This part ties together a small desktop scanner and carries everything in it. Datum: midway between the two front posts, x to the right, y to the rear.

- Front posts: x ±23.3, y 0, each on an M3 screw from below.
- Circuit board posts: x ±20.25, y 36.8 and 64.8, also M3 from below.
- Two upright side plates, 2.5 ±0.15 mm thick, centred on x ±44.75. An M2 screw from below enters each at y 99.5. A tab 5 mm long and 2.5 mm deep reaches down at y 106.

The screw heads underneath are the feet. Stay within 110 mm of width and between y −35 and y 129.

A push on the screen tips each side plate forward with 870 N mm. The screw then pulls up on this part with 87 N, and the plate's foot presses down 10 mm ahead of it.

Indoor use. The works should stay visible. 2,000 a year, with no mould budget.

Eight screw positions and two tab slots in one plane call for a flat plate. Laser-cut clear acrylic needs no tool and hides nothing.

It is 2.5 mm thick, 98 wide and 140 long, with R3 corners. The width leaves 2.85 mm of material outside each tab slot. The front edge lies 20.5 mm ahead of the front posts.

Both side plates together bend it with 1,740 N mm. Across the full width that is 1,740 / (98 × 2.5² / 6) = 17 MPa. The stress gathers near the side plates, so the peak is higher and needs a test. The tab slots lie behind the screws, which leaves the plate whole just ahead of them, where it bends most.

Post holes are 3.4 mm for M3, and the side plates' holes 2.3 mm for M2. The slots are 2.8 × 5.3 mm: a side plate at its thickest, 2.65 mm, still drops in with 0.15 mm to spare.

The model, in CadQuery:

```python
"""Base plate. The origin is the middle of the front edge, on the underside; the brief's datum, midway between the front posts, lies at y 20.5."""

import cadquery as cq

SHEET, SHEET_LIMIT = 2.5, 0.15  # every plate is extruded acrylic, bought and gauged to this limit each way
CORNER = 3
PLAY = 2 * SHEET_LIMIT  # of a tab in its slot: the thickest sheet still has 0.15
M2_CUT, M3_CUT = 2.3, 3.4  # screw holes in acrylic
BASE_W, BASE_L = 98, 140
DECK_Y = 20.5
DECK_HOLES = 46.6
PANEL_W = 87
POST_Y = 120
FOOT_TAB, FOOT_TAB_Y = 5, 6.5  # behind the screw, so that the base is whole where a push on the screen bends it
CARRIER_Y = 71.3
CARRIER_HOLES = (40.5, 28)


def row(ways, pitch):
    return [(k - (ways - 1) / 2) * pitch for k in range(ways)]


def corners(size):
    return [(x, y) for y in row(2, size[1]) for x in row(2, size[0])]


DECK_POSTS = [(x, DECK_Y) for x in row(2, DECK_HOLES)]
CARRIER_POSTS = [(x, CARRIER_Y + y) for x, y in corners(CARRIER_HOLES)]
SIDE_FEET = [(x, POST_Y) for x in row(2, PANEL_W + SHEET)]

base = (
    cq.Workplane("XY")
    .box(BASE_W, BASE_L, SHEET, centered=(True, False, False))
    .edges("|Z")
    .fillet(CORNER)
    .faces(">Z")
    .workplane(origin=(0, 0, SHEET))
    .pushPoints(DECK_POSTS + CARRIER_POSTS)
    .hole(M3_CUT)
    .pushPoints(SIDE_FEET)
    .hole(M2_CUT)
    .pushPoints([(x, y + FOOT_TAB_Y) for x, y in SIDE_FEET])
    .rect(SHEET + PLAY, FOOT_TAB + PLAY)
    .cutThruAll()
)

result = base
```
